- Holds a vent filter in the floor of a sealed wafer box, so that all air passes through the filter.
- Datum: the floor's underside, on the port's axis. The floor is 4 mm thick; the port is 29.0 mm across at its inner face and 29.3 at the underside.
- Filter: a stiff disc, 25 mm across and 2 mm thick, centred in the floor's thickness. At least 3.5 cm² of it must stay open.
- Pushed in from below by hand, and pulled out again to renew the filter. No glue.
- Pressure across it stays under 1 kPa.
- Clean air side above: low outgassing, washed at 70 °C.
- 200,000 a year.

The piece must seal on two diameters and go in and out by hand, so it is a soft ring of TPE. It is injection moulded, and its barb and lips strip off the steel without slides.

The barrel is 29.4 mm across, 0.2 mm a side over the port at the floor's inner face. The filter's groove is 24.6 mm across, which squeezes the 25 mm disc by the same amount. The ring is thus pressed between port and filter, and air has no way round.

A barb stands 1 mm beyond the port's inner edge and holds against the small pressure. A flange 34 mm across and 1.5 mm thick stops the ring at the underside. The bore of 22 mm leaves 3.8 cm² of filter open. The mould parts at the back of the flange, away from both sealing bands.

The part in build123d (millimetres):

```python
"""Filter grommet. Buttons into a port from below, and is squeezed between port and filter. The floor's underside is z = 0, and z points down, out of the box."""

from build123d import *

CUT = Mode.SUBTRACT
WALL = 4
PORT_D = 29
FILTER_D, FILTER_T, FILTER_BORE = 25, 2, 22
GROMMET_D, GROMMET_LIP, GROMMET_BARB, GROMMET_SQUEEZE = 34, 1.5, 1, 0.2


def patch(x0, x1, y0, y1, mode=Mode.ADD):
    """A rectangle given by its sides."""
    Polygon((x0, y0), (x1, y0), (x1, y1), (x0, y1), mode=mode)


bore, seat, barrel = FILTER_BORE / 2, FILTER_D / 2 - GROMMET_SQUEEZE, PORT_D / 2 + GROMMET_SQUEEZE
barb, top = PORT_D / 2 + GROMMET_BARB, -WALL - GROMMET_LIP - 0.5
with BuildPart() as p:
    with BuildSketch(Plane.XZ):
        outside = [(GROMMET_D / 2, GROMMET_LIP), (GROMMET_D / 2, 0), (barrel, 0), (barrel, -WALL), (barb, -WALL), (barb, -WALL - 0.5), (barrel - 0.5, top)]
        inside = [(seat, top), (bore, -WALL), (bore, 0), (seat, GROMMET_LIP)]
        Polygon(*reversed(outside + inside))
        patch(0, seat, -(WALL + FILTER_T) / 2, (FILTER_T - WALL) / 2, CUT)
    revolve()

result = p.part
```
